The focusing lens of a laser cutting head is put in from the nozzle's end and needs a keeper that can be removed for cleaning.

- The lens is brittle zinc selenide, 28 mm across and 3 mm thick. It lies against a metal seat. Its face toward the nozzle is the datum.
- A rubber seal lies round its rim, in a room 30.4 mm across that is open toward the keeper.
- The barrel has an M32 × 1 internal thread from 2.5 to 10 mm past the datum.
- Cutting gas enters through a hole whose near edge is 12.9 mm past the datum, and must not be blocked.
- The lens's middle 24 mm stays clear for the beam.
- Gas at 3 bar pushes the lens onto its seat. With the gas off, the keeper holds the lens against the arm's movements.
- 60 a year, plus spares.

With gas on, the lens is held by 0.3 × π/4 × 28² = 185 N of pressure. The keeper only has to stop it falling or rattling, so a light threaded ring will do. I turn it from 6061 and anodise it black.

The outside is M32 × 1. The ring is 8 mm long, so 5.5 mm of it engages, and it ends 4.9 mm short of the gas hole. The length also helps the ring start square, which matters for a brittle lens.

The bore is 25 mm. It clears the beam and leaves, outside its chamfer, a flat band 1 mm wide on the lens's edge. Outside that band the same face closes the seal's room.

A slot 3 mm wide and 1.5 mm deep runs across the nozzle's side. A slotted key turns the ring there, away from the glass.

CAD program (CadQuery, mm):

```python
"""Lens ring."""

import cadquery as cq

BEAM_BORE = 24
LENS_THREAD = 32
LENS_RING_T = 8

retainer = (
    cq.Workplane("XY")
    .circle(LENS_THREAD / 2)
    .circle((BEAM_BORE + 1) / 2)
    .extrude(LENS_RING_T)
    .edges("%CIRCLE")
    .chamfer(0.5)
)
retainer = (
    retainer.faces(">Z")
    .workplane(origin=(0, 0, LENS_RING_T))
    .rect(40, 3)
    .cutBlind(-1.5)  # for the slotted key
)

result = retainer
```
